The rear of a tensioner's idler bearing faces the engine, where the belt throws water and grit. The bearing has its own rubber seals; this part should keep the worst away from them. It stands still while the pulley turns round it.

Datum: pulley axis; z 0 at the arm's front, negative to the engine. The bearing's inner ring ends at z -43, between radius 8.5 and 12.2. An M10 bolt with a 22.3 mm flange clamps the part against it, tightened to 40 N m. The pulley's bearing seat is a turning tube with an outside radius of 21.8 mm. Its rear lip is at z -44.8 and is open inside radius 17.3. The pulley's rim surrounds all this at radius 36 and ends at z -53.

Temperature is -40 to 120 °C. Yearly need: 100,000.

The shield is a shallow cap of 1.5 mm DC01 steel: blanked, drawn once, pierced, tumbled and zinc plated. Steel takes the bolt's clamping without creeping, as a plastic cap would at 120 °C.

Its flat centre, with a 10.5 mm hole, lies between the bolt's flange and the inner ring and touches nothing that turns. Outside the ring it steps back by 2.8 mm, which leaves 1 mm to the pulley's turning lip.

At the rim a skirt of 24 mm inner radius turns forward over the bearing seat. It overlaps the seat by 3.5 mm with a gap of 2.2 mm. Water and grit have to turn the corner and pass that gap before they reach the bearing's seal, and there is no rubbing contact. The open shape, with no undercut, leaves the draw tool freely.

The part in CadQuery (millimetres):

```python
"""Dust shield."""

import math
import cadquery as cq

BEARING_WIDTH = 12
BEARING_FACE = -31
BEARING_BACK = BEARING_FACE - BEARING_WIDTH
INNER_RING_R = 12.2
SEAT_LIP_R = 17.3
SHIELD_T, SHIELD_HOLE, SHIELD_R, SHIELD_STEP, SHIELD_SKIRT = 1.5, 10.5, 25.5, 2.8, 4.5


def shield_section(start_r=SHIELD_HOLE / 2, skirt=SHIELD_SKIRT):
    """Half section of the drawn sheet, with its bends rounded."""
    roof, skirt_r = BEARING_BACK - SHIELD_STEP, SHIELD_R - SHIELD_T
    step_start, step_end = INNER_RING_R + 0.5, SEAT_LIP_R - 0.5
    slope = math.atan2(SHIELD_STEP, step_end - step_start)
    shift = SHIELD_T * math.tan(slope / 2)

    front = [
        (start_r, BEARING_BACK),
        (step_start, BEARING_BACK),
        (step_end, roof),
        (skirt_r, roof),
        (skirt_r, roof + skirt),
    ]
    back = [
        (start_r, BEARING_BACK - SHIELD_T),
        (step_start - shift, BEARING_BACK - SHIELD_T),
        (step_end - shift, roof - SHIELD_T),
        (SHIELD_R, roof - SHIELD_T),
        (SHIELD_R, roof + skirt),
    ]
    bends = [
        (front[1], 2 * SHIELD_T),
        (front[2], SHIELD_T),
        (front[3], SHIELD_T),
        (back[1], SHIELD_T),
        (back[2], 2 * SHIELD_T),
        (back[3], 2 * SHIELD_T),
    ]

    section = cq.Sketch().polygon([*back, *reversed(front), back[0]])
    for (x, y), radius in bends:
        corner = cq.selectors.NearestToPointSelector((x, y, 0))
        section = section.reset().vertices(corner).fillet(radius)
    return section.reset()


shield = (
    cq.Workplane("XZ")
    .placeSketch(shield_section())
    .revolve(360, (0, 0, 0), (0, 1, 0))
)

result = shield
```
